Six of these brace the column of a robot pedestal against its floor plate, so 1,800 are needed a year.

- Datum: the corner where the column's outside meets the floor plate's top.
- The column rises from there, with an outside diameter of 760 mm. A drum skin stands 274 mm out, and a horizontal deck lies 440 mm up. The part must fit in that space.
- Weld beads run round the column at the floor plate and under the deck.
- Two floor anchors beside each rib load it with 14.4 kN together, up or down, acting 294 mm out from the column.
- The part is joined to the column and floor plate only, and must not touch the skin.

The bending moment grows toward the column, so the rib does too: it is 440 mm high near the column and slopes down to 56 mm at its outer end. It stops 20 mm short of the skin.

I cut it from 10 mm S235 plate. Along the 400 mm that meets the column, stress is 14,400 × 294 / (10 × 400² / 6) = 16 MPa. The outer end is the weakest section: 14,400 × 40 / (10 × 56² / 6) = 110 MPa, against a yield of 235 MPa.

Both corners at the column are cut off by 20 mm, so that the rib passes the ring welds there and sits flat on column and floor plate. The outline is straight apart from one 20 mm radius. It is laser-cut and needs no bending or machining before welding.

The model, in build123d:

```python
"""Pedestal rib, drawn lying flat: from the datum corner, X runs out from the column and Y runs up it."""

import math
from build123d import *

DRUM_D = 1320
DRUM_HEIGHT = 470
SKIRT_T = 6
DECK_T = 10
FOOT_T = 20
COLUMN_D = 760
RIB_T = 10
SKIRT_HEIGHT = DRUM_HEIGHT - DECK_T - FOOT_T
RIB_WIDTH = (DRUM_D - COLUMN_D) / 2 - SKIRT_T


def outline(points):
    """A face through corners (x, y) or (x, y, radius)."""
    spans = []
    for before, here, after in zip((points[-1], *points), points, (*points[1:], points[0])):
        p = Vector(here[:2])
        a, b = (Vector(before[:2]) - p).normalized(), (Vector(after[:2]) - p).normalized()
        radius, half = (here[2] if len(here) > 2 else 0), math.acos(max(-1, a.dot(b))) / 2
        back = radius / math.tan(half)
        spans.append((p + a * back, p + (a + b).normalized() * (radius / math.sin(half) - radius), p + b * back) if radius else (p,))
    edges = []
    for span, following in zip(spans, (*spans[1:], spans[0])):
        edges += [Edge.make_three_point_arc(*span)] if len(span) > 1 else []
        edges.append(Edge.make_line(span[-1], following[0]))
    face = Face(Wire(edges))
    return face if face.normal_at().Z > 0 else -face


with BuildPart() as rib:
    with BuildSketch():
        add(outline(((0, 20), (20, 0), (RIB_WIDTH - 20, 0), (RIB_WIDTH - 20, 60, 20), (80, SKIRT_HEIGHT), (20, SKIRT_HEIGHT), (0, SKIRT_HEIGHT - 20))))
    extrude(amount=RIB_T)

result = rib.part
```
